Two of these spindles in every robot, 6,000 a year, drive the sweeping rollers with up to 1.8 N m and let them be pulled off and pushed on again sideways, blind. Counting outward from the outer face of a pair of 688 bearings (8 x 16 x 5 mm each), their housing ends at -12 mm with a 13.5 mm bore, and the roller's countersunk hexagon socket, 12.15 mm across flats, spans -32.3 to -13.5 mm; outside come a pulley or spacer 14.5 mm long and a gear 8 mm wide, with 8 mm bores and a flat 3 mm from the axis, clamped by a washer and M4 screw. The belt pulls with up to 105 N at 8.8 mm and the gear pushes with 120 N at 18.5 mm, in damp dust.

The inner end must find a socket that nobody sees. It is a hexagon, 12 mm across flats, with a cone at its tip that leads it in. Starting from hexagon bar, that shape comes with the stock, and only the rest is turned. Stainless 303 cuts freely and stands the damp.

Next to the hexagon, a 10.5 mm shoulder rests on the bearing's inner ring and stays clear of the outer one. From there the shaft is 8 mm. If belt and gear pull the same way, the moment at the bearing is 105 x 8.8 + 120 x 18.5 = 3,140 N mm, which gives about 75 MPa where the flat begins, so the bearing's bore size is enough.

One milled flat drives both pulley and gear. The shaft ends 0.2 mm short of the gear's face, so the M4 screw clamps the stack and not the shaft's end. The thread is 9 mm deep.

CAD program (build123d, mm):

```python
"""Gear spindle."""

import math
from build123d import *

BLIND = {4: (3.3, 9, 12), 5: (4.2, 11, 14), 6: (5, 13, 17)}  # blind threads: tap drill, depth of the thread and of the hole
DOG_AF = 12
DOG_CONE = 3
SPINDLE_D = 8
SPINDLE_FLAT = 3
SPINDLES = {"idle": 0, "gear": 22.5, "pulley": 14.5}  # length outside the bearings


def point(axis, u, v, w):
    """(u, v) are (y, z) across X, (x, z) across Y and (x, y) across Z; w lies along the axis."""
    return Vector({"X": (w, u, v), "Y": (u, w, v), "Z": (u, v, w)}[axis])


def outline(axis, corners, w=0):
    """A closed wire through (u, v) or (u, v, radius)."""
    spots, runs, edges = [point(axis, *c[:2], w) for c in corners], [], []
    for k, (p, c) in enumerate(zip(spots, corners)):
        r = c[2] if len(c) > 2 else 0
        a, b = (spots[k - 1] - p).normalized(), (spots[(k + 1) % len(spots)] - p).normalized()
        half = math.radians(a.get_angle(b)) / 2
        runs.append((p + a * (r / math.tan(half)), p + (a + b).normalized() * (r / math.sin(half) - r), p + b * (r / math.tan(half))) if r else (p,))
    for run, following in zip(runs, runs[1:] + runs[:1]):
        if len(run) > 1:
            edges.append(Edge.make_three_point_arc(*run))
        if (run[-1] - following[0]).length > 1e-6:
            edges.append(Edge.make_line(run[-1], following[0]))
    return Wire(edges)


def oblong(u0, u1, v0, v1, r=0):
    return [(u0, v0, r), (u1, v0, r), (u1, v1, r), (u0, v1, r)]


def prism(axis, corners, start, end, draft=0):
    """The outline lies at start; with draft it narrows toward end."""
    face, way = Face(outline(axis, corners, start)), point(axis, 0, 0, end - start)
    if not draft:
        return Solid.extrude(face, way)
    return Solid.extrude_taper(face if face.normal_at().dot(way) > 0 else -face, way, draft)


def block(x0, x1, y0, y1, z0, z1):
    return prism("Z", oblong(x0, x1, y0, y1), z0, z1)


def peg(axis, at, d, start, end, draft=0):
    """A round bar that is d across at start."""
    plane, length = Plane(point(axis, *at, start), z_dir=point(axis, 0, 0, end - start)), abs(end - start)
    return Solid.make_cone(d / 2, d / 2 - length * math.tan(math.radians(draft)), length, plane) if draft else Solid.make_cylinder(d / 2, length, plane)


def pegs(axis, spots, d, start, end, draft=0):
    return [peg(axis, at, d, start, end, draft) for at in spots]


def holes(axis, spots, d, start, end):
    add(pegs(axis, spots, d, start, end), mode=Mode.SUBTRACT)


def blind_thread(axis, at, size, mouth, way):
    core, thread, depth = BLIND[size]
    holes(axis, [at], size, mouth, mouth + way * thread)
    holes(axis, [at], core, mouth, mouth + way * depth)


def cut(*tools):
    add(list(tools), mode=Mode.SUBTRACT)


def ring(count, d, first=0):
    return [(d / 2 * math.cos(a), d / 2 * math.sin(a)) for a in (math.radians(first + k * 360 / count) for k in range(count))]


def turned(profile):
    """A solid of revolution about z through (diameter, z)."""
    return Solid.revolve(Face(outline("Y", [(p[0] / 2, *p[1:]) for p in profile])), 360, Axis.Z)


def hexagon(across):
    return ring(6, across / math.cos(math.pi / 6))


DOG_Z, SHOULDER_D, FLAT_FROM = (-32, -12.5), 10.5, 0.5
DOG_TIP = [(DOG_AF - 2 * DOG_CONE, DOG_Z[0]), (DOG_AF + 3, DOG_Z[0] + DOG_CONE + 1.5)]  # a cone finds the roller's socket
IDLE_COLLAR = (14, DOG_Z[1] - 1.5)  # shields the bore of the housing: diameter, z


def spindle_profile(kind):
    end = SPINDLES[kind] - 0.2
    return [(SPINDLE_D - 0.8, end), (SPINDLE_D, end - 0.4), (SPINDLE_D, -10), (SHOULDER_D, -10), (SHOULDER_D, DOG_Z[1])]


kind = "gear"

profile = spindle_profile(kind)
end = profile[0][1]
with BuildPart() as part:
    add(peg("Z", (0, 0), DOG_AF, *DOG_Z) if kind == "idle" else prism("Z", hexagon(DOG_AF), *DOG_Z))  # an idle one is round, and needs no clocking
    add(turned([(0, DOG_Z[0]), *DOG_TIP, (DOG_TIP[1][0], DOG_Z[1]), (0, DOG_Z[1])]), mode=Mode.INTERSECT)
    add(turned([(0, end), *profile, (0, DOG_Z[1])]))
    if kind == "idle":
        add(peg("Z", (0, 0), *IDLE_COLLAR, DOG_Z[1]))
    else:
        cut(block(-5, 5, SPINDLE_FLAT, 5, FLAT_FROM, end))
    blind_thread("Z", (0, 0), 4, end, -1)

result = part.part
```
